A child's finger pulls a soft loop at the end of a lever, and a pair of these strips holds that loop. They lie flat on the outer faces of the lever's 6 mm thick body, one on each side, and run on past its end.

Measure along the lever's line of rivets, from the one at its start, which goes through the body alone. Its heads stand on the same outer faces, and the strips must clear them. The body ends at 47.5 mm. Rivets pass through body and strips at 13 and 42 mm, and the loop hangs on a third at 58 mm. All have 5 mm barrels and 10.5 mm heads, and are pushed in by hand.

The worst pull on the loop is 30 N, shared by the two strips, in any direction in their plane. Indoor toy use; we need 160,000 strips a year.

A flat strip with three holes is enough, laser-cut from 1.5 mm plywood. It is 11 mm wide with round ends, so each 10.5 mm rivet head lies fully on wood. The holes are 5.2 mm for the 5 mm barrels. The strip starts at 7.5 mm, over 2 mm clear of the heads of the body's own rivet.

The loop's rivet overhangs the last body rivet by 16 mm. Each strip takes 15 N, so the bending moment there is 240 N mm. With the hole taken out, the section has 27 mm³, and the stress is 9 MPa. That leaves a good margin in thin plywood, so a thicker strip would only add width to the lever.

Between the strip's first two rivets there is a 17 x 4 mm slot. It leaves 3.5 mm of wood on each side and stops 3.4 mm short of the holes. The strip is the same on both faces, so it can't be fitted wrong side out.

The part in CadQuery (millimetres):

```python
"""Lever arm."""

import cadquery as cq

THIN = 1.5
RIVET_HOLE = 5.2  # a child pushes the barrel through by hand
RIVET_AT = (0, 13, 42, 58)
ARM_W = 11

result = (
    cq.Workplane("XY")
    .center((RIVET_AT[1] + RIVET_AT[3]) / 2, 0)
    .slot2D(RIVET_AT[3] - RIVET_AT[1] + ARM_W, ARM_W)
    .extrude(THIN / 2, both=True)
    .cut(
        cq.Workplane("XY")
        .pushPoints([(d, 0) for d in RIVET_AT[1:]])
        .circle(RIVET_HOLE / 2)
        .extrude(THIN, both=True)
    )
    .cut(
        cq.Workplane("XY")
        .center(sum(RIVET_AT[1:3]) / 2, 0)
        .slot2D(17, 4)
        .extrude(THIN, both=True)
    )
)
```
